Design the front upper shell of a pool robot, 30,000 a year, for chlorinated water and sun. It seats the filter and carries lid and latch.

Datum: x forward from mid-length, z from the floor, w up from a rim plane at z = 140.3 - 0.11x.

- Chassis bosses: (41, ±156), (152, ±100), top w 6.6, pilots 3.5.
- Trim clips, 7 x 2: (158, ±80), (-11, ±158), notched from w 6 to 8.
- Rear cover: joint square to the rim plane, from x = -27.6 at w 0 to -25 at w 24; bosses (-34.5, ±81), z 164.2.
- Filter flange: x -8 to 130.5, y ±130, landing at w 22 on 3 mm foam, squeezed 30%.
- Lid: 5 mm stubs at x -11, z 186.5, y ±80.8 to 82.8; arms at y ±133.2 to 142.4; a rib that lands on the same foam, 0.6 to 2.2 mm outside the filter's flange; must stay open at 90°.
- Lid hook: x 139 to 146, y ±15.5.
- Lifters: 14 mm, (143, ±38), 10 N each.
- Button: x 161 to 174, y ±24, sliding 3.2 rearward.

So many seats in one skin call for a moulding, and ABS is stiff and snaps well. Sunlight makes plain ABS brittle; trim and lid shade most of the shell, but the grade must be UV-stabilised. The skin is 2.4 mm thick. A ledge at w 19.9 leaves 2.1 mm under the flange, which squeezes 3 mm foam by 30%. The rebate round it is 2.4 mm wider than the flange at the sides.

Two posts, 3.2 mm thick, spring aside for the lid's stubs and hold them in 5.25 mm holes; slides from the sides form those. Slots at y 132.4 to 144.9 let the arms swing. In each slot a conical nose on a thin finger reaches about 1 mm into the arm's way and holds the lid open.

Screws and clips sit in sunk wells. Underneath are guides for the lifters and two bosses for a plate that closes the latch. A rib along each slot and one across the sill stiffen the ledge where the openings weaken it.

The part in CadQuery (millimetres):

```python
"""Deck."""

import math
import cadquery as cq

DRAFT = 0.6  # degrees, on ribs, bosses and bores
COVE = 1.2
ROOT_R = 0.7
SHUT_OFF = 3.5  # degrees, on edges at which the halves of a mould shut on each other
GATE_FLAT = 0.4  # on the rims of deck and rear cover, so that the gate's vestige stays clear of the trim
PILOT_35 = 2.9
TILT, RIM_Z = 6.3, 140.3
HALF_L, HALF_W, END_R, CORNER_R = 179, 173, 800, 54
TRIM_CURVE = ((0, 0), (0.5, 9), (12, 18.5), (28, 25.3))  # Bezier points: inward, upward
TRIM_W = 28
DECK_UNDER = 2.4
DECK_T = 2.4
LEDGE_W = 24.3
SEAM_X = -21.6
SEAM_Z = 198
DECK_SCREWS = ((41, 156), (152, 100))
SEAT_W = 9
CLIPS = ((158, 80, -1), (-11, 158, -1), (-156, 106, 1))  # x, y, and the way the barb faces
CLIP_W, CLIP_T, BARB, CLIP_SEAT = 7, 2, 0.75, 8
HINGE_X = -11
HINGE_Z = 186.5
HINGE_Y = 82.5
KNUCKLE_R = 4.6
POST_T = 3.2
POST_TOP = HINGE_Z + 5.4
STUB_D = 5
STUB_L = 2
ARM_SLOT_END = 51.4
DETENT_X, DETENT_W, DETENT_R, DETENT_Y = 37.4, 20.9, 2.2, 141.1  # it reaches 1 into the way of each arm
DETENT_TIP, DETENT_FLANK = 0.3, 40  # the radius of its tip, and the slope of its cone in degrees
SLOT_Y, FINGER_L, FINGER_T, FINGER_GAP = HALF_W - TRIM_W - 0.1, 15, 2.4, 1.2  # the outer edge of the arm's slot, and the detent's spring in it
SILL_X = -28.4
SILL_W = 19.9
REBATE = 2.4
SILL_SCREW = (-34.5, 81)
SILL_Z = 164.2
SILL_EAR_T = 3
HOOK_HALF = 15.5
HOOK_SLOT = (138.4, 147.2)
CATCH_X = 139
BUTTON_X0, BUTTON_X1, BUTTON_HALF, BUTTON_TRAVEL = 161, 174.2, 24, 3.2
LATCH_Z, LATCH_SCREW, SPRING_Z, SPRING_X = 124.5, (146, 54), 129, 150.2
LIFTER_X = 143
LIFTER_Y = 38
LIFTER_D = 14
LIFTER_Z = 137
BASKET_RIM = (-8, 130.5, 130, 20)
SLOPE = math.tan(math.radians(TILT))
AXES = {"z": lambda u, v, h: cq.Vector(u, v, h), "y": lambda u, v, h: cq.Vector(u, h, v), "x": lambda u, v, h: cq.Vector(h, u, v)}


def tan(degrees):
    return math.tan(math.radians(degrees))


def polar(r, degrees, u=0, v=0):
    return u + r * math.cos(math.radians(degrees)), v + r * math.sin(math.radians(degrees))


def rect(u0, u1, v0, v1, r=0):
    return [(u0, v0, r), (u1, v0, r), (u1, v1, r), (u0, v1, r)]


def about(u, v, half_u, half_v, r=0):
    return rect(u - half_u, u + half_u, v - half_v, v + half_v, r)


def outline(corners, h, axis="z", inset=0.0):
    """A closed wire through corners (u, v[, radius]) at h along the axis, set in by inset."""
    points = [cq.Vector(c[0], c[1], 0) for c in corners]
    hand = math.copysign(1, sum(a.cross(b).z for a, b in zip(points, points[1:] + points[:1])))
    turns = []
    for k, p in enumerate(points):
        a, b = (p - points[k - 1]).normalized(), (points[(k + 1) % len(points)] - p).normalized()
        bend = math.atan2(a.cross(b).z, a.dot(b))
        left = cq.Vector(-a.y - b.y, a.x + b.x, 0).normalized()
        p = p + left * (hand * inset / math.cos(bend / 2))
        r = corners[k][2] if len(corners[k]) > 2 else 0
        r = max(r - inset * hand * math.copysign(1, bend), 0.2) if r else 0
        run = r * math.tan(abs(bend) / 2)
        crest = p + left * math.copysign(r / math.cos(bend / 2) - r, bend)
        turns.append([AXES[axis](q.x, q.y, h) for q in (p - a * run, crest, p + b * run)])
    edges = []
    for turn, after in zip(turns, turns[1:] + turns[:1]):
        if (turn[2] - turn[0]).Length > 1e-6:
            edges.append(cq.Edge.makeThreePointArc(*turn))
        if (after[0] - turn[2]).Length > 1e-6:
            edges.append(cq.Edge.makeLine(turn[2], after[0]))
    return cq.Wire.assembleEdges(edges)


def prism(corners, start, end, draft=DRAFT, axis="z", inset=0.0):
    """The sketch, true to size at start, extruded to end; it narrows by the draft on the way."""
    first = outline(corners, start, axis, inset)
    if not draft:
        return cq.Solid.extrudeLinear(first, [], AXES[axis](0, 0, end - start))
    return cq.Solid.makeLoft([first, outline(corners, end, axis, inset + abs(end - start) * tan(draft))], True)


def peg(u, v, d, start, end, draft=DRAFT, axis="z"):
    """A round boss or hole, d across at start; it narrows by the draft toward end."""
    length = abs(end - start)
    foot, way = AXES[axis](u, v, start), AXES[axis](0, 0, end - start)
    if not draft:
        return cq.Solid.makeCylinder(d / 2, length, foot, way)
    return cq.Solid.makeCone(d / 2, d / 2 - length * tan(draft), length, foot, way)


def group(*shapes):
    """The features' solids on one workplane."""
    return cq.Workplane("XY").newObject([s for shape in shapes for s in shape.Solids()])


def pair(*shapes):
    """The features on the left side, and their mirror images on the right."""
    solids = [s for shape in shapes for s in shape.Solids()]
    return solids + [s.mirror("XZ") for s in solids]


def within(limit, *shapes):
    """What lies of each feature inside the limit."""
    return [s for shape in shapes for s in shape.intersect(limit).Solids()]


def rises(at, face, normal, other):
    """Whether the face runs from its edge toward the open side of the other face."""
    step = (other - normal * normal.dot(other)) * 0.05
    return cq.Vertex.makeVertex(*(at + step).toTuple()).distance(face) < step.Length / 2


def inside_corners(part, where):
    """The edges at which two faces of a body meet in a sharp inside corner; where picks among them by their middles, with y as on the left side."""
    corners = []
    for edge in part.Edges():
        at = edge.positionAt(0.5)
        if not where(at.x, abs(at.y), at.z):
            continue
        faces = edge.ancestors(part, "Face").Faces()
        if len(faces) == 2:
            a, b = (face.normalAt(at) for face in faces)
            if math.degrees(a.getAngle(b)) > 35 and (rises(at, faces[0], a, b) or rises(at, faces[1], b, a)):
                corners.append(edge)
    return corners


def fillet_corners(body, r, where):
    return body.newObject(inside_corners(body.val(), where)).fillet(r)


def rim(x, w=0.0):
    return RIM_Z - SLOPE * x + w


def slab(w0, w1):
    """All between two planes that slope with the rim."""
    return prism([(-260, rim(-260, w0)), (260, rim(260, w0)), (260, rim(260, w1)), (-260, rim(-260, w1))], -260, 260, 0, "y")


def ring(inset, w, end_inset=None):
    """The body's outline, set in from sides and ends, w over the rim."""
    ends = inset if end_inset is None else end_inset
    half, r, big = HALF_W - inset, CORNER_R - (inset + ends) / 2 + max(inset - 40, 0), END_R - ends
    far, joint = HALF_L - END_R, math.degrees(math.asin((half - r) / (big - r)))
    centre = polar(big - r, joint, far, 0)
    corner = [polar(r, a, *centre) for a in (joint, (joint + 90) / 2, 90)]
    spot = lambda p, sx, sy: cq.Vector(sx * p[0], sy * p[1], rim(sx * p[0], w))
    edges = []
    for s in (1, -1):
        edges += [cq.Edge.makeThreePointArc(spot(corner[0], s, -s), spot((far + big, 0), s, s), spot(corner[0], s, s)),
                  cq.Edge.makeThreePointArc(*(spot(p, s, s) for p in corner)),
                  cq.Edge.makeLine(spot(corner[2], s, s), spot(corner[2], -s, s)),
                  cq.Edge.makeThreePointArc(*(spot(p, -s, s) for p in corner[::-1]))]
    return cq.Wire.assembleEdges(edges)


def hoop(inset, w0, w1):
    """An upright, drafted body on the outline."""
    return cq.Solid.makeLoft([ring(inset, w0), ring(inset + (w1 - w0) * tan(DRAFT), w1)], True)


def skin(under, foot=0.0, top=1.0):
    """The rounded shoulder that runs all round the body, so far under the trim's face."""
    p, rings = [cq.Vector(u, v, 0) for u, v in TRIM_CURVE], [ring(under + foot * tan(2), foot)]
    for t in (0.14, 0.28, 0.42, 0.56, 0.7, 0.85, top):
        at = p[0] * (1 - t) ** 3 + p[1] * (3 * t * (1 - t) ** 2) + p[2] * (3 * t * t * (1 - t)) + p[3] * t ** 3
        way = ((p[1] - p[0]) * (1 - t) ** 2 + (p[2] - p[1]) * (2 * t * (1 - t)) + (p[3] - p[2]) * (t * t)).normalized()
        rings.append(ring(at.x + under * way.y, at.y - under * way.x))
    return cq.Solid.makeLoft(rings)


def behind_seam(ahead=0.0):
    """All that lies behind the joint of rear cover and lid, which is square to the rim."""
    x = lambda z: SEAM_X + ahead + SLOPE * (z - SEAM_Z)
    return prism([(-260, 60), (x(60), 60), (x(260), 260), (-260, 260)], -260, 260, 0, "y")


def screw_well(x, y):
    """A sunk seat for a screw: its wall, and what is cut from it."""
    z = rim(x, SEAT_W)
    return peg(x, y, 13.4, z - DECK_T, z + 25, -DRAFT), peg(x, y, 9, z, z + 25, -DRAFT).fuse(peg(x, y, 4.6, z + 1, z - 3, 0))


def clip_pocket(x, y, way):
    """A sunk slot for one of the trim's clips: its wall, and what is cut from it."""
    z, room = rim(x, CLIP_SEAT), about(x, y, 3.4, CLIP_W / 2 + 1.5, 1)
    slot = about(x - way * (BARB + 0.1), y, CLIP_T / 2 + 0.1, CLIP_W / 2 + 0.3)
    return prism(room, z - 2, z + 25, -DRAFT, inset=-2), prism(room, z, z + 25, -DRAFT).fuse(prism(slot, z + 1, z - 3, 0))


def button_plan():
    x0, x1 = BUTTON_X0 - BUTTON_TRAVEL, BUTTON_X1 - 0.2  # its front end is the stop against which the spring holds the button
    return rect(x0, x1, -BUTTON_HALF, BUTTON_HALF, (BUTTON_X1 - BUTTON_X0) / 2)


def button_hole(play):
    return prism(button_plan(), LATCH_Z - 4, 160, inset=-play)


def bay(grow, ahead=0.0, rear=-60):
    """The filter's flange in plan, so much larger, and drawn out to the rear."""
    _, x1, half, r = BASKET_RIM
    return [(rear, -half - grow), (x1 + grow + ahead, -half - grow, r + grow), (x1 + grow + ahead, half + grow, r + grow), (rear, half + grow)]


def rebate(grow=0.0, rear=-60):
    """Flange and lid rib sink into it; its front has room for the rib's swing."""
    return bay(REBATE + grow, 0.8, rear)


def filter_way():
    """The opening in ledge and gasket."""
    x0, x1, half, r = BASKET_RIM
    return [(x0 + 2.8, 3.3 - half, r - 7.3), (x1 - 3.3, 3.3 - half, r - 3.3), (x1 - 3.3, half - 3.3, r - 3.3), (x0 + 2.8, half - 3.3, r - 7.3)]


def arm_slot(x0=-60, x1=ARM_SLOT_END, width=SLOT_Y - BASKET_RIM[2] - REBATE):
    return rect(x0, x1, BASKET_RIM[2] + REBATE, BASKET_RIM[2] + REBATE + width)


def post_front():
    """The front edge of a hinge post, which leans with the way of the filter's flange."""
    x = BASKET_RIM[0] - 0.7
    return [(x - 0.2, rim(x, SILL_W - DECK_T)), (x, rim(x, LEDGE_W + 1)), (HINGE_X + KNUCKLE_R + 0.5, POST_TOP, KNUCKLE_R + 0.1)]


def post_window(grow=0.0):
    """A notch in the sill under that edge, which narrows to the post's width at the hinge; the gasket bridges it."""
    return prism(rect(BASKET_RIM[0] - 1.4, 0, HINGE_Y - POST_T - 2, HINGE_Y + 2), HINGE_Z - 29, HINGE_Z + 0.7, SHUT_OFF, inset=-grow)


def gate_flat():
    """What is taken off the right-hand rim."""
    flat = prism(rect(-200, 200, -200, DECK_UNDER + GATE_FLAT - HALF_W), -0.5, 6, -1)
    return flat.rotate(cq.Vector(0, 0, 0), cq.Vector(0, 1, 0), TILT).translate(cq.Vector(0, 0, RIM_Z))


def hinge_post():
    """It springs aside for the lid's stub, which a bevel leads in; its foot spreads to the rear, under the swing of the lid's edge."""
    top, rear, y = POST_TOP, HINGE_X - KNUCKLE_R, HINGE_Y
    side = post_front() + [(rear, top, KNUCKLE_R - 0.4), (rear - 0.3, HINGE_Z - 13), (SILL_X + 4, rim(SILL_X + 4, SILL_W)), (SILL_X + 4.1, rim(SILL_X, SILL_W - 1))]
    bevel = prism([(y + 0.1, top - 2), (y - STUB_L, top + 0.1), (y + 0.1, top + 0.1)], -20, 0, 0, "x")
    post = (
        group(prism(side, y - 6, y + 2, 0, "y"))
        .intersect(group(prism(rect(-30, 0, y - POST_T, y), HINGE_Z - 29, top + 1, inset=-29 * tan(DRAFT))))
        .cut(group(bevel, peg(HINGE_X, HINGE_Z, STUB_D + 0.25, y - 6, y + 2, 0, "y")))
    )
    return post.val()


def detent():
    """A conical nose on a finger in the edge of each slot; the open lid's arm has sprung past it and rests on it."""
    length = SLOT_Y + FINGER_T - DETENT_Y + 0.5
    return (
        cq.Workplane("XY", origin=(DETENT_X, DETENT_Y, rim(DETENT_X, DETENT_W)))
        .polyline([(0, 0), (DETENT_TIP, 0), (DETENT_R, (DETENT_R - DETENT_TIP) * tan(DETENT_FLANK)), (DETENT_R, length), (0, length)])
        .close()
        .revolve(360, (0, 0), (0, 1))
        .val()
    )


def finger_slit():
    root, tip, y = DETENT_X - FINGER_L, DETENT_X + DETENT_R + 0.4, SLOT_Y + FINGER_T
    return prism([(root, y, 0.5), (tip, y), (tip, SLOT_Y - 1), (tip + FINGER_GAP, SLOT_Y - 1), (tip + FINGER_GAP, y + FINGER_GAP), (root, y + FINGER_GAP, 0.5)], 152, 165, 0)


def make_deck():
    wells = [screw_well(*p) for p in DECK_SCREWS] + [clip_pocket(*c) for c in CLIPS[:2]]
    (x, y), side, under_sill = SILL_SCREW, BASKET_RIM[2] + REBATE, SILL_W - DECK_T
    inner = skin(DECK_UNDER + 1, -1, 1.03)

    deck = (
        group(skin(DECK_UNDER))
        .union(group(hoop(TRIM_W + 0.4, 18, LEDGE_W)))
        .cut(group(skin(DECK_UNDER + DECK_T, -1, 1.06), behind_seam(0.3), gate_flat()))
    )

    # the filter's seat: a ledge all round in a rebate
    deck = deck.union(group(*within(slab(under_sill, LEDGE_W - 1), prism(rebate(2, SILL_X), 135, 175, -DRAFT))))
    deck = fillet_corners(deck, COVE, lambda x, y, z: z < rim(x, LEDGE_W - 1.6) and x > SEAM_X)

    # underneath: wells, the lifters' guides, the latch plate's bosses, the ribs that hold the button down, and a channel for its spring
    below = pair(*(wall for wall, _ in wells), peg(LIFTER_X, LIFTER_Y, LIFTER_D + 4.2, LIFTER_Z + 2, 155, -DRAFT), peg(*LATCH_SCREW, 7.2, LATCH_Z, 155, -DRAFT),
                 prism(rect(143, 155, 17.3, 18.9), 134.3, 155, -DRAFT), prism(rect(SPRING_X - 1, 156, 3.4, 4.8), LATCH_Z + 0.3, 155, -DRAFT))
    below += [prism(rect(SPRING_X - 1, 156, -0.7, 0.7), SPRING_Z + 3.2, 155, -DRAFT), prism(rect(SPRING_X - 1.8, SPRING_X - 0.05, -4.8, 4.8), LATCH_Z + 0.3, 155, -DRAFT)]
    deck = deck.union(group(*within(inner, *below)))
    deck = fillet_corners(deck, ROOT_R, lambda x, y, z: z < rim(x, LEDGE_W - 1.6) and x > 0 and y > 48)

    # under the ledge: a rib along each slot and one across the sill
    ribs = [rect(SILL_X + 0.4, ARM_SLOT_END + 8, side - 2, side - 0.3), rect(-18.5, -16.7, -1, side - 1)]
    deck = deck.union(group(*pair(*within(slab(9, under_sill + 1), *(prism(r, 142, 170, -DRAFT) for r in ribs)))))
    deck = fillet_corners(deck, ROOT_R, lambda x, y, z: SILL_X + 1 < x < ARM_SLOT_END and y < side - 1)
    deck = deck.cut(group(*within(slab(SILL_W, 60), prism(rebate(), 140, 180, -DRAFT))))
    deck = fillet_corners(deck, ROOT_R, lambda x, y, z: abs(z - rim(x, SILL_W)) < 0.01 and x > SEAM_X and y < side + 0.5)

    # the seat is open at the catch and at the lid's arms
    deck = deck.cut(group(
        prism(filter_way(), 140, 180, -DRAFT),
        *pair(post_window(), prism(arm_slot(), 150, 180, 0), prism(arm_slot(x1=ARM_SLOT_END + 7, width=2.5), 150, 180, 0)),
        *within(slab(0, LEDGE_W - DECK_T + 0.05), prism(about(CATCH_X, 0, 6.3, 21), 130, 160, 0)),
    ))

    # a bridge ties the sill to each side of the deck; ribbed ears take the rear cover's screws
    ribs = [rect(x - 3.8, -9.5, y + s * 5.4 - 0.8, y + s * 5.4 + 0.8) for s in (1, -1)]
    deck = deck.union(group(*pair(
        *within(slab(9, under_sill + 1), *(prism(r, 142, 170, -DRAFT) for r in ribs)),
        *within(inner, *within(slab(15, SILL_W), prism(rect(-24.7, -22, side - 1, 160), 155, 170, -DRAFT))),
        prism(rect(x - 4.2, SILL_X - 0.2, y - 6.6, y + 6.6), SILL_Z - SILL_EAR_T, SILL_Z, 0),
        prism(rect(x - 4.2, SILL_X + 1, y - 6.6, y + 6.6), SILL_Z - SILL_EAR_T, rim(SILL_X, SILL_W - 0.3), 0),
        hinge_post(),
        *within(skin(DECK_UNDER + 0.2), detent()),
    )))

    guides = [peg(LIFTER_X, LIFTER_Y, LIFTER_D + 0.5, LIFTER_Z, 160), peg(LIFTER_X, LIFTER_Y, LIFTER_D + 1.6, LIFTER_Z + 2, LIFTER_Z + 2.7, 45)]
    return deck.cut(group(
        *pair(*(cut for _, cut in wells), *guides, finger_slit(), peg(*LATCH_SCREW, PILOT_35, LATCH_Z - 1, LATCH_Z + 20), peg(x, y, 3.8, SILL_Z + 1, SILL_Z - 4, 0)),
        button_hole(0.25),
        prism(rect(*HOOK_SLOT, -HOOK_HALF - 1, HOOK_HALF + 1, 1), 143, 160, 0),
    ))


result = make_deck()
```
